The receiver on a small drone's flight board listens at 2.4 GHz and needs an aerial that leaves the board and lies along a rib of the non-metallic body. Datum: the aerial's hole at the board's underside, z up, distances outward in mm.

- Hole Ø0.7 in a board 0.8 thick, whose edge is 2.2 out; soldered there.
- A nylon flange, top at z −0.5, reaches 5.2 out.
- Beyond it the soft rib's flat top is also at z −0.5, as far as 27 out, where a groove crosses. A 5 wide, 3 high channel runs above. Free length ends 32 out.
- Over the board the ceiling is at z 3.5.
- Rotors shake the body; the free part must be short, the rest can be bedded on the rib.

Quantity: 20 a year.

A quarter wave at 2.4 GHz is 300 / 2.4 / 4 = 31 mm, short enough for the rib, so a plain wire will do. I use 0.5 mm copper, which solders well and slips into the 0.7 mm hole.

It rises 1.6 mm, which carries it over the board's edge with about 0.5 mm to spare, and runs 4.5 mm outward. Then it slopes down at 45 degrees, clear of the flange, and lands 6.6 mm out. The last 22 mm run along the rib, all but the tip pressed in by half the wire's thickness, so most of the wire can be bedded and cannot ring. The tip ends 28.5 mm out.

The three bends have a 0.75 mm radius and lie in one plane, so the wire is bent flat. They shorten the 31 mm corner-to-corner path to about 30.6 mm, still a quarter wave within the band.

The model, in build123d:

```python
"""Aerial. Origin at the end that stands in the board's hole."""

import math
from build123d import *

TAPE_T = 0.5
BOARD_Z = TAPE_T
AERIAL_D = 0.5
AERIAL_R = 0.75
AERIAL_RISE = 1.6
AERIAL_OUT = 4.5
AERIAL_DIP = 45
AERIAL_L = 31  # a quarter wave at 2.4 GHz
AERIAL_SLANT = (BOARD_Z + AERIAL_RISE) / math.sin(math.radians(AERIAL_DIP))
AERIAL_LEGS = [AERIAL_RISE, AERIAL_OUT, AERIAL_SLANT, AERIAL_L - AERIAL_RISE - AERIAL_OUT - AERIAL_SLANT]

rise, out, slant, rib = AERIAL_LEGS
landing = out + slant * math.cos(math.radians(AERIAL_DIP))
with BuildPart() as aerial:
    with BuildLine() as path:
        FilletPolyline((0, 0, 0), (0, 0, rise), (0, -out, rise), (0, -landing, -BOARD_Z), (0, -landing - rib, -BOARD_Z), radius=AERIAL_R)
    with BuildSketch():
        Circle(AERIAL_D / 2)
    sweep(path=path.wire())

result = aerial.part
```
